The skid is what a training drone lands on, and it has to act as the landing spring.

- At its middle it is held in a fitting 27 mm long with a 12.1 mm bore. An M3 bolt crosses the middle.
- At each end a rubber tip with an 11.5 mm bore is pushed on by 24 mm. The tip is 26 mm wide, and its ground contact begins 4 mm from its inner end.
- The fitting's underside is 5.5 mm off the ground and should not touch in a hard landing of 169 N per skid.
- For steadiness, the ground contacts must be at least 320 mm apart.
- No lasting bend; quick to replace. Demand is 300 a year.

A spring with a limited stroke sets the length here. I take 12 mm tube in 7075-T6 with a 1 mm wall, 400 mm long.

Loaded, the middle sinks and the contact moves to the inner edge of each tip, 180 mm from the middle. Each half is then a cantilever of 167 mm beyond the fitting, with a stiffness of about 25 N/mm. Half of 169 N bends it 3.4 mm. That leaves about 2 mm for the rubber before the fitting touches.

A skid of 500 mm would stand steadier, but it would bend 7.6 mm and strike the ground. At 400 mm the contacts are still 360 mm apart.

The stress is 85 x 167 / 88 = 160 MPa, well under this alloy's yield, so the skid springs back. It is sawn from stock and drilled once, 3.2 mm through the middle, so a spare costs little.

The model, in FreeCAD:

```python
"""Skid."""

import FreeCAD as App
import Part
from FreeCAD import Vector

M3_CLOSE = 3.2
TUBE_WALL = 1
SKID_D = 12
SKID_L = 400
diameter = SKID_D
length = SKID_L
holes = [SKID_L / 2]
wall = TUBE_WALL

tube = Part.makeCylinder(diameter / 2, length)
tube = tube.cut(Part.makeCylinder(diameter / 2 - wall, length))
for z in holes:
    tube = tube.cut(
        Part.makeCylinder(M3_CLOSE / 2, 2 * diameter, Vector(0, -diameter, z), Vector(0, 1, 0))
    )

result = tube
Part.show(result)
```
